Tool shafts can pass up through a stirrer's hollow spindle and out of the head's roof. This shield keeps their drips and vapour out of the head, and cables off the drive belt. Heights are from its two support posts' tops.
- Posts: 26.5 mm either side of the spindle's axis, 14 mm in front, with M3 threads in 6 mm recesses, 2 mm deep.
- Two ledges, level with the posts' tops, also carry the shield, 23 mm either side of the axis and 18 to 20 mm behind.
- Pulley below: its 26 mm hub turns up to 4 mm high.
- Spindle: 14 mm across at the top; a 14 × 22 × 4 mm seal runs on it from 7 to 11 mm.
- Roof: inner face at 89.5 mm, sealed by a foam washer 17 × 22 × 2.5 mm.
- Case side walls: 34.5 mm from the axis at 40 mm in front, 36.7 mm at 20 mm behind.
- Case front wall, just above the posts' tops: 41 mm in front of the axis in the middle, 39 mm at the sides.
- A motor plate, its underside 4 mm high, covers the belt from 16.5 mm behind the axis. It is notched to a 20 mm radius about the axis, and slides 3 mm either way to tension the belt.
- Mains cables nearby. 3,000 yearly.

One moulding does both jobs: a flat deck over the belt, and a duct from the spindle to the roof. Mains cables run beside it, so the plastic is a flame-retardant PBT with glass fibre, which also takes up little water.

The deck is 2 mm thick and stops 1.2 to 1.4 mm from the case's side walls, too narrow a gap for a cable bundle to drop through. A dome of 28.4 mm bore clears the pulley's hub by 1.2 mm.

Above the dome the bore narrows to 22 mm for the seal, then to a duct that tapers to 17 mm. As it only narrows upwards, a single core drawn out from below forms the whole passage, and the seal is pressed in from below against a ledge. The duct ends 1.8 mm under the roof, which squeezes the foam by 0.7 mm.

Two spigots, 5.9 mm across, fit the posts' recesses and keep the seal centred on the spindle.

The model, in CadQuery:

```python
"""Drive shield. The origin is on the spindle's axis, 51 mm below the posts' tops; Z points up and -Y to the front."""

import math
import cadquery as cq

DRAFT = 1
SEAL_H = 4
TOP_SEAL_D = 22
TOP_SEAL_Z = 58
SHIELD_Z, SHIELD_T, SHIELD_OUTLINE = 51, 2, [(35.3, 20), (33.3, -38.5)]  # the shield covers the belt, and leads the shaft's passage up to the roof
DOME_BORE = 28.4
DOME_TOP = 57
DUCT_BORE = 17
DUCT_TOP = 138.7
SHIELD_POSTS = [(x, -14) for x in (-26.5, 26.5)]
SPIGOT_D = 6
SPIGOT_L = 2


def turned(profile, rounds=()):
    """A body of revolution about Z from (radius, z) corners; rounds are (index of a corner, radius)."""
    section = cq.Sketch().polygon([*profile, profile[0]])
    for k, radius in rounds:
        corner = cq.selectors.NearestToPointSelector((*profile[k], 0))
        section = section.reset().vertices(corner).fillet(radius)
    return cq.Workplane("XZ").placeSketch(section.reset()).revolve(360, (0, 0, 0), (0, 1, 0))


def plan(*half):
    """An outline, symmetric about Y, from its right-hand corners, rear to front."""
    return [*half[::-1], *[(-x, y) for x, y in half]]


dome, seat, duct, wall, ledge = DOME_BORE / 2, TOP_SEAL_D / 2, DUCT_BORE / 2, SHIELD_T, TOP_SEAL_Z + SEAL_H
root = duct + (DUCT_TOP - ledge) * math.tan(math.radians(DRAFT))

shield = (
    cq.Workplane("XY", origin=(0, 0, SHIELD_Z))
    .polyline(plan(*SHIELD_OUTLINE))
    .close()
    .extrude(wall)
    .edges("|Z")
    .fillet(3)
    .faces(">Z")
    .workplane(origin=(0, 0, SHIELD_Z + wall))
    .hole(2 * (dome + 1))
)
shield = shield.union(
    turned([(dome + 0.1, SHIELD_Z), (dome + wall + 0.1, SHIELD_Z), (dome + wall - 0.1, DOME_TOP + wall), (seat + wall + 0.2, DOME_TOP + wall), (seat + wall, ledge + 1),
            (root + wall, ledge + 2 * wall), (duct + wall, DUCT_TOP), (duct, DUCT_TOP), (root, ledge), (seat - 0.05, ledge), (seat, TOP_SEAL_Z), (seat + 0.4, DOME_TOP), (dome, DOME_TOP)],
           [(2, 2), (3, 0.6), (12, 0.6)])
)
for x, y in SHIELD_POSTS:  # spigots centre the seal on the spindle
    length = SPIGOT_L - 0.4
    spigot = cq.Solid.makeCone(SPIGOT_D / 2 - 0.08, SPIGOT_D / 2 - 0.05, length, pnt=cq.Vector(x, y, SHIELD_Z - length))
    bore = cq.Solid.makeCone(1.65, 1.6, 2 * wall, pnt=cq.Vector(x, y, SHIELD_Z - wall))
    shield = shield.union(cq.Workplane(obj=spigot)).cut(cq.Workplane(obj=bore))

result = shield
```
